A motor pinion with 9 teeth of module 0.3, shifted by +0.4, drives this wheel at 42:9 from an axis 7.65 mm away; heights count from the wheel's lower face, and the pinion covers -0.3 to 1.7 mm. The wheel turns a smaller gear, whose ten-tooth end, of module 0.3, shifted by +0.4 and turned down to Ø3.1, spans 1.0 to 3.4 mm and widens to Ø3.84 above that, with 0.07 N·m at stall. A fixed Ø2.8 pedestal on the same axis rises to 1.0 mm, the floor lies at -0.2, and a Ø14.5 wheel centred 9.8 mm away sweeps past from 1.5 to 4.3 mm. Quantity: 3,000 a year.

The ratio gives 42 teeth, shifted by -0.4 to keep the 7.65 mm distance. The tooth load is only 0.07 / 0.0063 = 11 N, so a face of 1.2 mm is enough, and it stays below the large wheel that sweeps past.

The gear it drives sits higher, beyond the pedestal. I therefore give the wheel a tall hub up to 3.4 mm, whose top face stops against that gear's full teeth. The passing wheel leaves a radius of 2.57 mm, so the hub is Ø4.7 and clears it by 0.2.

A broached hole with ten matching teeth grips the gear's end with a press of 0.01 mm, and a countersink at the top leads it in. From below, a Ø3.3 recess 1.1 mm deep lets the wheel sink over the pedestal, 0.25 mm clear of its side and 0.1 mm clear of its top. A recess only 1.0 mm deep would put its roof level with the pedestal's top, and between the teeth the roof overlaps the pedestal's rim by 0.075 mm and would rub on it. With the extra 0.1 mm, only the driven gear's end stands on the pedestal. The piece is turned, broached and hobbed from 16MnCr5, then hardened.

The model, in CadQuery:

```python
"""First wheel, modelled from its lower face at z = 0. Names that end in _Z are heights above the underside of the whole servo, where that face lies at 23.1."""

import math
import cadquery as cq

PEDESTAL_Z = 24.1


class Gear:
    def __init__(self, module, teeth, shift, backlash):
        self.module = module
        self.teeth = teeth
        self.shift = shift
        self.backlash = backlash

    @property
    def pitch_d(self):
        return self.module * self.teeth

    @property
    def tip_d(self):
        return self.pitch_d + 2 * self.module * (1 + self.shift)

    @property
    def root_d(self):
        return self.pitch_d - 2 * self.module * (1.25 - self.shift)


class Seat:
    def __init__(self, d, pilot_d, lead):
        self.d = d  # of the pinion's turned-down teeth
        self.pilot_d = pilot_d  # of the wheel's hole, before it is broached
        self.lead = lead

    @property
    def mouth_d(self):
        return self.pilot_d + 2 * self.lead


PRESSURE_ANGLE, SHIFT, PINION_BACKLASH = 20, 0.4, 0.008
FIRST_WHEEL = Gear(0.3, 42, -SHIFT, 0.06 - PINION_BACKLASH)
FIRST_PINION = Gear(0.3, 10, SHIFT, PINION_BACKLASH)
FIRST_FACE = 1.2
FIRST_WHEEL_Z = 23.1
SMALL_SEAT = Seat(3.1, 2.65, 0.35)
WHEEL_PRESS = 0.01
FIRST_HUB_D, FIRST_HUB_Z, FIRST_RECESS_D = 4.7, 26.5, 3.3
PEDESTAL_GAP = 0.1  # between the pedestal's top and the recess's roof


def polar(radius, degrees):
    return radius * math.cos(math.radians(degrees)), radius * math.sin(math.radians(degrees))


def gear_outline(gear, root_d):
    """Involute teeth on a root circle, the first one on +x."""
    def involute(angle):
        return math.tan(angle) - angle

    pressure = math.radians(PRESSURE_ANGLE)
    base, root, tip = gear.pitch_d / 2 * math.cos(pressure), root_d / 2, gear.tip_d / 2
    thickness = gear.module * (math.pi / 2 + 2 * gear.shift * math.tan(pressure)) - gear.backlash
    start = max(base, root)
    radii = [start + (tip - start) * (k / 5) ** 1.5 for k in range(6)]
    flank = [(r, math.degrees(thickness / gear.pitch_d + involute(pressure) - involute(math.acos(min(base / r, 1))))) for r in radii]
    foot = flank[0][1]
    pitch = 360 / gear.teeth

    outline = cq.Workplane("XY").moveTo(*polar(root, -foot))
    for k in range(gear.teeth):
        middle = k * pitch
        right = [polar(r, middle - half) for r, half in flank]
        left = [polar(r, middle + half) for r, half in reversed(flank)]
        outline = (
            outline.lineTo(*right[0])
            .spline(right[1:], includeCurrent=True)
            .threePointArc(polar(tip, middle), left[0])
            .spline(left[1:], includeCurrent=True)
            .lineTo(*polar(root, middle + foot))
            .threePointArc(polar(root, middle + pitch / 2), polar(root, middle + pitch - foot))
        )
    return outline.close()


def toothed_hole(pinion, seat, depth):
    """The broached hole that grips a pinion's seat, with no play on the flanks."""
    turned = cq.Workplane("XY").circle((seat.d - WHEEL_PRESS) / 2).extrude(depth)
    return gear_outline(pinion, seat.pilot_d).extrude(depth).intersect(turned)


def countersink(mouth_d, hole_d, z):
    """The 90 degree lead-in of a hole, from z downward."""
    depth = mouth_d / 2 - hole_d / 4
    return cq.Workplane(obj=cq.Solid.makeCone(hole_d / 4, mouth_d / 2, depth, cq.Vector(0, 0, z - depth)))


length = FIRST_HUB_Z - FIRST_WHEEL_Z
hub = cq.Workplane("XY").circle(FIRST_HUB_D / 2).extrude(length)  # the tall hub reaches up to the driven gear's full teeth
recess = cq.Workplane("XY").circle(FIRST_RECESS_D / 2).extrude(PEDESTAL_Z + PEDESTAL_GAP - FIRST_WHEEL_Z)  # over the fixed pedestal

result = (
    gear_outline(FIRST_WHEEL, FIRST_WHEEL.root_d)
    .extrude(FIRST_FACE)
    .union(hub)
    .cut(toothed_hole(FIRST_PINION, SMALL_SEAT, length))
    .cut(recess)
    .cut(countersink(SMALL_SEAT.mouth_d, SMALL_SEAT.pilot_d, length))
)
```
